Needed: 3,000 a year of a low shelf for the battery in a tracked teaching robot, which also ties the side walls together near the front. The datum is the midpoint between the two screws at each wall.

- Inner wall faces are 136 mm apart, with M3 clearance holes 10 mm ahead of and behind the datum, at one height.
- Overhead, another shelf's underside lies 46.5 mm above the screws.
- The battery measures 105 x 35 x 25 mm, lies across the robot and weighs about 0.2 kg. It is held by cable ties 2.5 mm wide and must come off the shelf with no tool but a cutter.
- Leads have to pass down through the shelf.
- A jammed track twists each wall with up to 2.0 N m.
- The screws go in from outside, where only a screwdriver reaches.

The battery fixes the spacing of the slots. Two rows, 3.2 mm wide and 40 mm apart, leave 36.8 mm between them. The 35 mm pack lies in that gap, and the ties come up on both sides of it.

The plate is 2 mm 5052-H32, laser cut, with a tab folded down at each end. The face lies 7.5 mm above the screws, which leaves 39 mm of headroom for a 25 mm pack. The web is 60 mm long and 122 mm wide, and narrows to the 34 mm long tabs, so that only these need folding. Each tab holds two M3 clinch nuts, because no spanner reaches inside.

Two 19 mm holes near the ends pass leads. With the pack pushed to one side, the hole at the other end stays partly open. The tab holes are left out of the laser cut. Drilling them through a jig's bushes after folding, and then reaming them to 4.2 mm, keeps the two ends in line; a reamer alone would follow holes that the fold had shifted. The plate is tumbled and anodised.

CAD program (OpenSCAD, mm):

```openscad
// Floor plate.
//
// The web's upper face lies on z = 0, so the brief's datum, level with the screws, is at z = -7.5. x runs forward, y to the left.

$fn = 96;

SHEET = 2;
BEND_R = 2;  // inside
BEND_OUT = BEND_R + SHEET;
FRAME_HALF = 70;  // outer faces of the side plates
INNER_HALF = FRAME_HALF - SHEET;
CLINCH_HOLE = 4.2;
SLOT_W = 3.2;  // the slots take the battery's cable ties, 2.5 wide
WEB_HALF = INNER_HALF - BEND_OUT;
TAB_H = 13;
TAB_SCREW_Z = 7.5;  // below the web's face; the clinch nut lies flat beside the bend
TAB_CORNER = 2;
FLOOR_HALF = 30;
FLOOR_SHOULDER = 61;
FLOOR_TAB_HALF = 17;
FLOOR_CORNER = 2;
FLOOR_SCREWS = [-10, 10];
FLOOR_SLOT_X = 20;
FLOOR_SLOT_Y = [5, 55];
FLOOR_HOLE_Y = 49;  // ways for leads
FLOOR_HOLE_D = 19;
SIDES = [-1, 1];  // right, left

LAP = 1;  // of the bent strip into the web
eps = 0.01;


// A slot along y, from end to end.
module slot(start, end, width = SLOT_W) {
    hull()
        for (y = [start + width / 2, end - width / 2])
            translate([0, y]) circle(d = width);
}

// The bent strip from the side, about the centre of the bend: a quarter ring between two flats.
module bend_section() {
    intersection() {
        difference() {
            circle(BEND_OUT);
            circle(BEND_R);
        }
        square(BEND_OUT);
    }
    translate([-LAP, BEND_R]) square([LAP, SHEET]);
    translate([BEND_R, BEND_OUT - TAB_H]) square([SHEET, TAB_H - BEND_OUT]);
}

// An end tab from the front: x along, y up from the web's face.
module tab_outline() {
    difference() {
        hull() {
            translate([-FLOOR_TAB_HALF, -BEND_OUT])
                square([2 * FLOOR_TAB_HALF, BEND_OUT + eps]);
            for (s = SIDES)
                translate([s * (FLOOR_TAB_HALF - TAB_CORNER), TAB_CORNER - TAB_H])
                    circle(TAB_CORNER);
        }
        for (x = FLOOR_SCREWS)
            translate([x, -TAB_SCREW_Z]) circle(d = CLINCH_HOLE);
    }
}

module tab() {
    intersection() {
        translate([-FLOOR_TAB_HALF - eps, WEB_HALF, -BEND_OUT])
            rotate([90, 0, 90])
                linear_extrude(2 * (FLOOR_TAB_HALF + eps)) bend_section();
        translate([0, INNER_HALF + eps, 0])
            rotate([90, 0, 0])
                linear_extrude(BEND_OUT + LAP + 2 * eps) tab_outline();
    }
}

module floor_plate_web() {
    // slope of the edge from the shoulder to the tab
    slope = atan2(WEB_HALF - FLOOR_SHOULDER, FLOOR_HALF - FLOOR_TAB_HALF);
    corner_y = FLOOR_SHOULDER - FLOOR_CORNER * tan(45 - slope / 2);

    difference() {
        hull() {
            square([2 * FLOOR_TAB_HALF, 2 * WEB_HALF], center = true);
            for (x = SIDES, y = SIDES)
                translate([x * (FLOOR_HALF - FLOOR_CORNER), y * corner_y])
                    circle(FLOOR_CORNER);
        }
        for (x = [-FLOOR_SLOT_X, FLOOR_SLOT_X], s = SIDES)
            scale([1, s])
                translate([x, 0]) slot(FLOOR_SLOT_Y[0], FLOOR_SLOT_Y[1]);
        for (s = SIDES)
            translate([0, s * FLOOR_HOLE_Y]) circle(d = FLOOR_HOLE_D);
    }
}


union() {
    tab();
    mirror([0, 1, 0]) tab();
    translate([0, 0, -SHEET]) linear_extrude(SHEET) floor_plate_web();
}
```
